Please design the soft layer under the heel of a prosthetic foot. It sits between a rigid flat plate and the rubbery tread of the foot's cover.

With x measured from the ankle axis toward the heel, the plate is 54 mm wide at x = 40, 42 mm at x = 58 and about 14 mm at its rounded end, x = 72. The frame above rests on the plate up to x = 30. The tread can be set up to 6 mm below the plate.

A heel load of 1300 N should sink it by about 2 mm, and it should let the heel tilt a little sideways on uneven ground, since the ankle has no joint for that. It gets damp, and is loaded at every step. 300 a year.

About 2 mm of sink under 1300 N, plus some sideways tilt, calls for a broad, thin layer that squeezes without having to bulge. Solid rubber this thin would be too stiff, since it can only bulge at its edges. Microcellular polyurethane foam of 400 kg/m3 gives way within itself. It must be a polyether grade, since damp breaks polyester foam down in time.

The piece is 6 mm thick and runs from x = 24 to 70. It is 40 mm wide at the front and narrows with the plate to about 10 mm at its rounded end. That is about 1600 mm2, so 1300 N is 0.8 MPa, and 2 mm is a third of the thickness. The rate is to be tested on the chosen foam.

It is cut flat from sheet with square edges and rounded corners, and glued to the plate. It stays inside the plate's edge all round, so the cover can close round the heel.

The model, in CadQuery:

```python
"""Heel cushion. Microcellular polyurethane of 400 kg/m3: 1300 N sinks it 2 mm, and it lets the heel tilt sideways."""

import cadquery as cq

CUSHION_T, CUSHION_OUTLINE = 6, [(70, 8, 6), (60, 16, 20), (46, 20, 20), (24, 20, 6)]


def mirrored(half):
    """An outline that is the same on both sides of the foot."""
    return [(x, y) for x, y, r in half] + [(x, -y) for x, y, r in half[::-1]]


cushion = cq.Workplane("XY").polyline(mirrored(CUSHION_OUTLINE)).close().extrude(CUSHION_T)

# each corner and its mirror image share a radius
for x, y, r in CUSHION_OUTLINE:
    cushion = cushion.edges("|Z").filter(lambda e: abs(e.Center().x - x) < 0.1).fillet(r)

result = cushion
```
